- Job: keep heat in at one end of a small sensor oven, where a pipe leaves it for the cold wall of a steel box.
- Datum: the oven's flat end face, on the pipe's axis, which is horizontal.
- The hot face is 63.5 mm across; its screw heads lie flush. Round it, insulation from 64.1 to 76.1 mm diameter ends level with the datum.
- A 12.7 mm tube leaves the face on the axis. A steel plate 57 mm across, welded round the tube, faces the oven 6 mm from the datum.
- Oven, tube and plate are already one unit when this part goes on.
- Above, the lid's soft gasket hangs down to 39 mm from the axis.
- The oven runs at 45 °C for years, and may reach 70 °C in a fault. The room is at 5 to 40 °C, indoors. The oven's heater gives 10 W.
- No outside load; no process gas.
- 600 a year.

The oven's end and the plate are 6 mm apart and normally up to 40 K different, so the pad fills that gap with closed-cell EPDM foam. At about 0.04 W/mK, the ring over the hot face passes 0.04 × 0.00304 m² / 0.006 m × 40 K = 0.8 W, a small share of the 10 W.

Oven and plate already sit on the tube, so a whole ring could not be threaded on. One 1 mm slit from bore to rim lets the soft ring be bent open, pushed over the tube from the side and pressed home. 

The bore is 12.7 mm, the tube's own size, so no air gap is left round it. The outside is 76.1 mm, which also covers the joint between the oven and the insulation round it, and stays 0.95 mm below the lid's gasket.

The pad is flat and of one thickness, so a steel-rule die cuts outline, bore and slit from 6 mm sheet.

The part in CadQuery (millimetres):

```python
"""Px pad."""

import cadquery as cq

TUBE_D = 12.7
SHELL_D = 63.5
FOAM_T = 6
HEATER_T = 0.3
SLIT_W = 1
WRAP_BORE = SHELL_D + 2 * HEATER_T
FOAM_D = WRAP_BORE + 2 * FOAM_T


def ring(outside, bore, height):
    return cq.Workplane("XY").circle(outside / 2).circle(bore / 2).extrude(height)


bore = TUBE_D

slit = cq.Workplane("XY").box(FOAM_D, SLIT_W, FOAM_T, centered=(False, True, False))
pad = ring(FOAM_D, bore, FOAM_T).cut(slit)

result = pad
```
